Job: the upper end of a 42 mm stepper, which holds the floating bearing and carries an optical encoder. Heights are from the stator's top face, x forward.

Stator: cut corners 50 across, bore 26, coil ends 3.8 high within 37.2 diameter. A lead board 13 wide and 1.2 thick leaves at the rear. The rotor ends at −2, with an air gap of 0.1. Bearing: 8 × 16 × 5, from −0.2 to 4.8, with a wave washer above it, 0.7 high when fitted, that presses with 15 N. An 8 mm shaft passes through. The encoder's reader and dust cap stand at 7. The cap is 39.4 inside; the reader is 24 wide with 3 mm corners, slides in from the rear and stops 10.8 behind the axis. Both are held by M2 screws at (−14.5, ±10). The code wheel's 14 mm hub turns at 7.4. Four M3 motor screws come from below on a 31 mm square and end here. 1,500 a year.

Three things have to share the axis here: stator, bearing and encoder. I mill the bell from 6061-T6. A spigot enters the stator's bore by 1.5 mm with 0.02 mm of play on diameter, and is cut in the same holding as the 16 mm bearing bore inside it.

That bore is 7 mm deep. It lets the bearing float and keeps 0.7 mm above it for the wave washer, under a 1.5 mm lid with a 10.6 mm hole for the shaft. Round the spigot, a 4.2 mm deep ring clears the coils, and a 14 mm notch at the rear lets the lead board out.

On top, a raised disc 39.2 mm wide and 0.5 high centres the dust cap. A seat milled into it stops the reader 10.8 mm behind the axis, so every reader stands at the same place. A 16 mm hollow in the middle gives the code wheel's hub room to turn.

The part in build123d (millimetres):

```python
"""Upper bell."""

import math
from build123d import *

LEAD_IN = 0.3                                   # chamfer on the spigot and the bearing's bore
PLAY = 0.04                                     # added to the width of the reader's seat
MOTOR_W = 42
MOTOR_DIAGONAL = 50
MOTOR_HOLES = 31
MAIN_BEARING = (8, 16, 5, 10.6)                 # 688: bore, outside, width, inner ring
UPPER_BELL_H = 7.5
BELL_LID = 1.5
BELL_SPIGOT = 1.5
SPIGOT_PLAY = 0.02
COIL_ROOM_D = 38
COIL_ROOM_H = 4.2
BELL_HOLE = 10.6
LEAD_NOTCH_W = 14
ENCODER_PILOT = (39.2, 0.5)
HUB_ROOM_D = 16
STATOR_BORE = 26
READER_FROM = 10.8
READER_W = 24
READER_R = 3
ENCODER_SCREWS = [(-14.5, 10), (-14.5, -10)]
ENCODER_FLOOR = UPPER_BELL_H - ENCODER_PILOT[1]
MOTOR_POINTS = [(x * MOTOR_HOLES / 2, y * MOTOR_HOLES / 2) for x in (1, -1) for y in (1, -1)]
UP, DOWN = (Align.CENTER, Align.CENTER, Align.MIN), (Align.CENTER, Align.CENTER, Align.MAX)
CUT = Mode.SUBTRACT


def both_sides(half):
    """The corners on the +y side, followed by their mirror images."""
    return half + [(x, -y, r) for x, y, r in reversed(half) if y]


def outline(corners):
    with BuildSketch() as sketch:
        Polygon(*[c[:2] for c in corners], align=None)
        for x, y, r in corners:
            if r:
                fillet(sketch.vertices().sort_by_distance((x, y, 0))[0], r)
    return sketch.sketch


def motor_corners(gap=0.0, r=2):
    side, bevel = MOTOR_W / 2 + gap, (MOTOR_DIAGONAL / 2 + gap) * math.sqrt(2)
    return [(side, bevel - side, r), (bevel - side, side, r), (side - bevel, side, r), (-side, bevel - side, r)]


def reader_way(play=PLAY):
    """The reader's seat in the upper bell, open to the rear; without play, the reader's own front and sides."""
    with BuildSketch() as sketch, Locations((-READER_FROM, 0)):
        RectangleRounded(MOTOR_W / 2, READER_W + play, READER_R, align=(Align.MAX, Align.CENTER))
    return sketch.sketch


def level(z):
    return Plane.XY.offset(z)


def underside(z):
    """Looks down; x and y keep their meaning on patterns that are symmetric about the x axis."""
    return Plane((0, 0, z), x_dir=(1, 0, 0), z_dir=(0, 0, -1))


def holes(face, points, d, depth, lead_in=0.0):
    with Locations(face), Locations(*points):
        Cylinder(d / 2, depth, align=DOWN, mode=CUT)
        if lead_in:
            Cone(d / 2, d / 2 + lead_in, lead_in, align=DOWN, mode=CUT)


def bore(face, d, depth, lead_in=0.0):
    holes(face, [(0, 0)], d, depth, lead_in)


def spigot(face, d, height, lead_in=LEAD_IN):
    with Locations(face):
        Cylinder(d / 2, height - lead_in, align=UP)
        with Locations((0, 0, height - lead_in)):
            Cone(d / 2, d / 2 - lead_in, lead_in, align=UP)


def coil_room(face):
    """The ring that the coil ends stand in, and the spigot that centres the bell in the stator's bore."""
    bore(face, COIL_ROOM_D, COIL_ROOM_H)
    spigot(face.offset(-COIL_ROOM_H), STATOR_BORE - SPIGOT_PLAY, COIL_ROOM_H + BELL_SPIGOT)


top = level(UPPER_BELL_H)
with BuildPart() as bell:
    extrude(outline(both_sides(motor_corners())), ENCODER_FLOOR)
    with Locations(top):
        Cylinder(ENCODER_PILOT[0] / 2, ENCODER_PILOT[1], align=DOWN)
    bore(top, HUB_ROOM_D, ENCODER_PILOT[1])
    extrude(top * reader_way(), -ENCODER_PILOT[1], mode=CUT)    # the reader slides in here, up to the shoulder
    with Locations((-MOTOR_W / 2, 0)):
        Box(MOTOR_W - STATOR_BORE, LEAD_NOTCH_W, COIL_ROOM_H, align=UP, mode=CUT)
    coil_room(underside(0))
    bore(underside(-BELL_SPIGOT), MAIN_BEARING[1], BELL_SPIGOT + ENCODER_FLOOR - BELL_LID, LEAD_IN)
    bore(level(ENCODER_FLOOR), BELL_HOLE, BELL_LID)
    holes(top, MOTOR_POINTS, 3, UPPER_BELL_H)
    holes(top, ENCODER_SCREWS, 2, UPPER_BELL_H - COIL_ROOM_H)

result = bell.part
```
